A vertical beam slides in two guides, and the lower one, a bought guide car, is held inside a welded steel column. Design the upright plate that holds it. Heights are from the top of the column's foot.
- The column is 100 mm wide inside and 310 mm high. Its sides and foot are steel, and are joined to this plate.
- The car is 80 mm wide and 110 mm high, centred 241 mm up. It has four M8 threads, 16 mm deep, on a 60 × 60 mm pattern.
- The car's face must stand square to the foot, within what the beam's other guide allows.
- The beam pulls or pushes the car with up to 4 kN.
- The screws are driven from the plate's free side, and mustn't work loose in two-shift running.
- 150 a year.

Squareness decides how this is made. A welded plate won't be true, so it is laser-cut from 15 mm S355, welded in, and given a milled seat afterwards, square to the foot.

The seat is 84 mm wide, 1 mm deep, and runs from 164 mm up to the top edge. The car gets 2 mm of spare width on each side, and the cutter can leave over the top. It stays 8 mm inside the column's sides, which keeps the milling head off them. The rounded lower corners, 31.5 mm, are the cutter's own.

Four 9 mm holes are counterbored 9 mm deep from the free side. An M8 head with a locking washer needs 8.8 mm, so it lies flush. That leaves 5 mm of steel under it, a short grip that would lose its preload easily; hence the washer. At 4 kN each screw takes about 1 kN.

The model, in build123d:

```python
"""Column web, drawn lying flat: x runs across the column, y up from the top of its foot, and the car's seat is in the underside."""

from dataclasses import dataclass
from math import pi
from build123d import *

DOWN = (0, 0, -1)
HANGING = (Align.CENTER, Align.CENTER, Align.MAX)
BOTH = (-1, 1)
PITCH = {4: 0.7, 5: 0.8, 6: 1, 8: 1.25, 10: 1.5}  # ISO 261 coarse
CLEAR = {4: 4.5, 5: 5.5, 6: 6.6, 8: 9, 10: 11}  # ISO 273 medium
COUNTERBORE = {5: 10, 6: 11, 8: 14.5, 10: 17.5}  # for ISO 4762 heads
LEAD_IN = 0.5


@dataclass(frozen=True)
class Size:
    length: float
    bottom: float  # underside of the guide housing
    axis: float  # pinion axis, where the housing splits
    top: float
    module: float
    teeth: int
    shift: float
    backlash: float
    case: float  # depth of the pinion's hardened skin
    rail_w: float
    waist_w: float
    waist: tuple  # lower and upper edge of the rail's waist
    rail_screw: int
    rail_thread: float
    roof: float  # top of the roller units
    sleeve_d: float
    sleeve_fit: float  # over the bore: the eccentrics turn in it, the others are squeezed
    eccentric: float
    bearing: tuple  # bore, outside, width, inner ring's outside
    inset: float  # of the bearing from the housing's side
    shoulder_d: float
    neck_d: float
    journal_d: float
    journal_end: float
    key: tuple  # DIN 6885: width, height, length, depth in the shaft
    mount_x: float
    tie: tuple  # housing screws: x, y, length
    joint_dowel: tuple
    flange_screw: int
    flange_at: float
    flange_thread: float
    nipple: tuple
    frame: tuple  # bellows frame: width, top, corner
    bellows: tuple  # width, top, depth of a pleat

    @property
    def pitch(self):
        return pi * self.module

    @property
    def radius(self):
        return self.module * self.teeth / 2

    @property
    def pitch_line(self):
        return self.axis - self.radius - self.shift * self.module

    @property
    def rail_top(self):
        return self.pitch_line + self.module

    @property
    def tip_d(self):
        return 2 * (self.radius + (1 + self.shift) * self.module)

    @property
    def seat(self):
        """Where the bearing and its sleeve begin."""
        return BOX_W / 2 - self.inset - self.bearing[2]

    @property
    def flank(self):
        """Depth and height of a 45 degree raceway."""
        return (self.rail_w - self.waist_w) / 2


SMALL = Size(length=80, bottom=4, axis=37, top=77, module=1, teeth=20, shift=0, backlash=0.06, case=0.3,
             rail_w=23, waist_w=15, waist=(11, 16), rail_screw=6, rail_thread=13, roof=30,
             sleeve_d=40, sleeve_fit=-0.02, eccentric=0.3, bearing=(17, 35, 10, 22.8), inset=4, shoulder_d=20, neck_d=17.4,  # bearing 6003
             journal_d=16, journal_end=79, key=(5, 5, 20, 3), mount_x=26, tie=(28, 18, 50), joint_dowel=(31, 28),
             flange_screw=5, flange_at=18, flange_thread=10, nipple=(34, 27), frame=(74, 42, 10), bellows=(70, 41, 11))
BOX_W = 80
MOUNT_Y = 30
Z_CAR_HOLES = 30
PLATE_T = 25
X_SPACER_T = 33
CROSS_SKIM = 2
CROSS_Z = PLATE_T + SMALL.top + X_SPACER_T - CROSS_SKIM
CROSS_TOP = CROSS_Z + PLATE_T
SKIM = 1  # the column's seats are milled after welding
FOOT_SEAT = CROSS_TOP + SMALL.top
FOOT_Z, FOOT_T = FOOT_SEAT - SKIM, 20
FOOT_TOP = FOOT_Z + FOOT_T
COLUMN_H = 310
COLUMN_INSIDE = 100
WEB_T, WEB_SEAT = 15, (84, 146, 31.5)  # seat of the guide car: width, length, corner
Z_CAR_Z = 495


@dataclass(frozen=True)
class Holes:
    """Like holes in one face: their mouths, the way they go in, and their sizes. A tapped hole's depth is that of its thread."""
    at: list
    into: tuple
    d: float
    depth: float
    kind: str = "plain"  # plain, tap or ream
    through: bool = False
    sink: tuple = None  # counterbore: diameter, depth
    cone: float = None  # 90 degree countersink: diameter
    fine: float = None  # pitch, if not coarse
    drilled: float = None  # depth of the core hole, if more than usual
    tight: float = 0  # reamed so much under size

    @property
    def bore(self):
        return round(self.d - self.tight, 3)

    @property
    def pitch(self):
        return self.fine or PITCH[self.d]

    @property
    def core(self):
        """The drill that goes first."""
        return {"tap": lambda: round(self.d - self.pitch + 0.01, 1), "ream": lambda: self.d - (0.2 if self.d <= 12 else 0.25), "plain": lambda: self.d}[self.kind]()

    @property
    def core_depth(self):
        if self.through or self.kind == "plain":
            return self.depth
        return self.drilled or self.depth + (3 * self.pitch if self.kind == "tap" else 1.5)

    @property
    def mouth(self):
        """Diameter of the countersink or lead-in."""
        return self.cone or (self.d + 2 * LEAD_IN if self.kind == "ream" else None)

    def threads(self):
        start = Vector(self.into) * (self.sink[1] if self.sink else 0)
        return [{"male": False, "d": self.d, "pitch": self.pitch, "from": tuple(Vector(p) + start), "to": tuple(Vector(p) + Vector(self.into) * self.depth)}
                for p in self.at if self.kind == "tap"]


def drill(*patterns):
    """Cuts the holes into the part that is being built."""
    for h in patterns:
        with Locations(*[Plane(origin=p, z_dir=-Vector(h.into)).location for p in h.at]):
            Cylinder(h.bore / 2, h.depth, align=HANGING, mode=Mode.SUBTRACT)
            if h.core_depth > h.depth:
                Cylinder(h.core / 2, h.core_depth, align=HANGING, mode=Mode.SUBTRACT)
            if h.sink:
                Cylinder(h.sink[0] / 2, h.sink[1], align=HANGING, mode=Mode.SUBTRACT)
            if h.mouth:
                Cone(h.bore / 2, h.mouth / 2, (h.mouth - h.bore) / 2, align=HANGING, mode=Mode.SUBTRACT)


def four(a, b, centre=(0, 0)):
    return [(centre[0] + i * a, centre[1] + j * b) for i in BOTH for j in BOTH]


def mirrored(half):
    """A closed outline from its right half, given from the bottom up."""
    return [*half, *[(-u, *rest) for u, *rest in reversed(half)]]


def outline(points, plane=Plane.XY):
    """A flat outline; a third number rounds that corner."""
    with BuildSketch() as sketch:
        Polygon(*[p[:2] for p in points], align=None)
        for p in points:
            if len(p) == 3:
                fillet(sketch.vertices().sort_by_distance((p[0], p[1], 0))[0], p[2])
    return plane * sketch.sketch


def prism(points, plane, depth, both=False, mode=Mode.ADD):
    """Extrudes an outline along its plane's normal."""
    extrude(outline(points, plane), amount=depth, dir=plane.z_dir, both=both, mode=mode)


def span(width, centre=0):
    return centre - width / 2, centre + width / 2


def corners(x, y, radius=None):
    return [(u, v, radius) if radius else (u, v) for u, v in ((x[0], y[0]), (x[1], y[0]), (x[1], y[1]), (x[0], y[1]))]


WEB_OUTLINE = corners(span(COLUMN_INSIDE), (0, COLUMN_H))
Z_CAR_SCREWS = four(MOUNT_Y, Z_CAR_HOLES, (0, Z_CAR_Z))
WEB_SINK = 9  # head and locking washer
WEB_HOLES = [Holes([(x, z - FOOT_TOP, WEB_T) for x, z in Z_CAR_SCREWS], DOWN, CLEAR[8], WEB_T, through=True, sink=(COUNTERBORE[8], WEB_SINK))]

width, length, corner = WEB_SEAT
with BuildPart() as web:
    prism(WEB_OUTLINE, Plane.XY, WEB_T)
    prism(mirrored([(width / 2, COLUMN_H - length, corner), (width / 2, COLUMN_H)]), Plane.XY, SKIM, mode=Mode.SUBTRACT)
    drill(*WEB_HOLES)

result = web.part
```
